Water may drip now and then through the roof vents of a power cabinet, and live equipment stands below. We need something under the vents that catches it without choking the warm air that rises out.

Datum: the centre of the vent field, on the underside of the roof. The slots cover 470 mm in x and 665 mm in y, with 0.147 m² open. Four M5 threaded spacers hang down 110 mm at x = ±200, y = ±355. Frame tubes run round the field and reach 50 mm down from the roof; their inner faces stand at x = -267 and 260, and at y = -394 and 416. Cables cross 140 mm below the roof.

The live equipment below lies within x = -242 to 232 and y = -380 to 210; between y = 70 and 210 it also runs on to the right. Water that leaves the part must fall clear of it. Keep within x = ±260 and y = ±390, so that air can pass on all sides.

It carries only its own weight and a little water. Air reaches it warm. 300 a year.

A shallow pan does this: 510 x 740 mm and 15 mm deep, laser cut from 1.9 mm steel, folded and zinc plated. It reaches 20 mm past the slots in x and 37 mm in y, so a drop falling straight down lands inside.

The air passes between the rim and the frame tubes just outside it. On 110 mm spacers that gap is only 47 mm. Round a 2,500 mm edge it opens about 0.12 m², less than the 0.147 m² of the slots, and the rim is the throttle. The spacers' designer is therefore asked to lengthen them from 110 to 130 mm: the rim then ends 117 mm below the roof, and the gap of 67 mm opens 0.17 m². The tray's floor, 132 mm below the roof, and the screw heads on their washers, at about 138 mm, still clear the cables.

The corners are not welded. The folding reliefs leave a 3.8 mm square opening in each, and water runs out there. They lie more than 250 mm from the centre in x and 365 mm in y, clear of the live equipment. The tray therefore diverts drips and does not store them; a steady leak would run through.

Four 5.5 mm holes match the spacers, and M5 x 10 screws hold it from below. The two holes at y = -355 lie above the live equipment, and water in the tray can seep past a bare screw. Each screw therefore has an M5 bonded sealing washer under its head.

The part in CadQuery (millimetres):

```python
"""Drip tray. It catches what falls through the roof vents; the air goes round its rim.

Drawn upside down: z = 0 is the underside of its floor, and the rim, which points up in the cabinet, points to -z. x and y start at the centre of the vent field.
"""

import cadquery as cq

SKIN = 1.9
CORNER_GAP = 0.5  # between the flanges of a pan
CLEAR = {4: 4.5, 5: 5.5, 6: 6.6, 8: 9, 10: 11, 12: 13.5}  # clearance holes
SIDES = (-1, 1)
TRAY = (510, 740, 15)
TRAY_POSTS = (400, 710)  # M5 screws from below, with sealing washers under their heads
UP = (True, True, False)


def fold(width, length, depth, t):
    """Sheet with its top on z = 0, folded down along both sides that run in y."""
    base = cq.Workplane("XY", origin=(0, 0, -depth))
    inside = (
        base.box(width - 2 * t, length, depth - t, centered=UP)
        .faces(">Z").edges("|Y").fillet(t)
    )
    return (
        base.box(width, length, depth, centered=UP)
        .faces(">Z").edges("|Y").fillet(2 * t)
        .cut(inside)
    )


def pan(width, height, depth, t):
    """A face on z = 0 with four flanges folded down; those along x close the corners."""
    base = cq.Workplane("XY", origin=(0, 0, -depth))
    reach = height / 2 - t - CORNER_GAP
    along_x = base.pushPoints([(0, s * (height - t) / 2) for s in SIDES]).box(
        width, t, depth - 3 * t, centered=UP
    )
    along_y = base.pushPoints([(s * (width - t) / 2, 0) for s in SIDES]).box(
        t, 2 * reach, depth - 3 * t, centered=UP
    )
    return (
        fold(width, height - 4 * t, depth, t)
        .union(fold(height, width - 4 * t, depth, t).rotate((0, 0, 0), (0, 0, 1), 90))
        .union(along_x)
        .union(along_y)
    )


tray = (
    pan(*TRAY, SKIN)
    .copyWorkplane(cq.Workplane("XY"))
    .rarray(*TRAY_POSTS, 2, 2)
    .hole(CLEAR[5])
)

result = tray
```
